480 a year of these: the beam of a stabilising arm, between its hinge and its foot.

At the inner end is a solid block, 50 square, whose face stands 75 from the hinge pin's axis. At the outer end is another 50 square block, 60 long, threaded for the foot's screw. The screw is 640 from the hinge axis, and that block sits 30 lower than the inner one. Both blocks have upright faces and are joined to your part for good.

The foot pushes straight up with at most 8 kN. Operators lift the arm out by hand for travel, so don't make it heavier than it has to be. It lives in mud and gets knocked about.

Bending is worst where the beam leaves the inner block: 8 kN x 565 mm = 4.5 kN m. A 50 square bar matches both blocks, so the welds run all round without steps. It is solid because a tube of that size is too weak. With an 8 wall and its rounded corners a tube's section modulus is 14,000 mm³, which gives 322 MPa. S355 yields at 355. A 6 wall would come to 361 and bend; the 8 wall would hold, but with a thin margin: 355 / 322 = 1.10. That is too little for a stabiliser, since a bent arm can tip the machine; lifting machines usually keep about 1.5 against yield, which allows 237 MPa here. The tube would be 36% over. The solid bar has 20,800 mm³ and comes to 217 MPa, where S355 so thick yields at 335: a margin of 1.5. It weighs 10.5 kg instead of 5.2, which one can still lift out by hand.

The 30 drop over 535 of length makes a slope of 3.2 degrees. I take it in the bar and saw both ends at that angle, so that they meet the upright faces of the blocks squarely. Sloping the beam costs only a setting on the saw, while a cranked one would need another weld at a loaded place.

There are no holes. The ends are bevelled 15 deep all round, which gives the weld 20,300 mm³ and 223 MPa, still a margin of 1.5. The program leaves the bevels out; they are ground on after sawing. Steel so thick is warmed to about 100 °C before welding, so that the weld doesn't crack.

The part in FreeCAD (millimetres):

```python
"""Long arm, a solid bar. It lies level here, x along it from the middle of its inner end, which is 75 from the hinge axis; in place its outer end tips down by 3.2 degrees. The weld bevels, 15 deep all round, are left out."""

import math
import FreeCAD as App
import Part
from FreeCAD import Vector

ARM = 50
ARM_DROP = 30
LONG_ARM = 640
BLOCK_END = 75
NUT_BLOCK = 60


def arm_slope(reach):
    return math.degrees(math.atan2(ARM_DROP, reach - BLOCK_END - NUT_BLOCK / 2))


reach = LONG_ARM

slope = math.radians(arm_slope(reach))
length, lean = ARM_DROP / math.sin(slope), ARM / 2 * math.tan(slope)
profile = Part.makePolygon([
    Vector(lean, -ARM / 2, -ARM / 2),
    Vector(length + lean, -ARM / 2, -ARM / 2),
    Vector(length - lean, -ARM / 2, ARM / 2),
    Vector(-lean, -ARM / 2, ARM / 2),
    Vector(lean, -ARM / 2, -ARM / 2),
])
bar = Part.Face(profile).extrude(Vector(0, ARM, 0))

result = bar
Part.show(result)
```
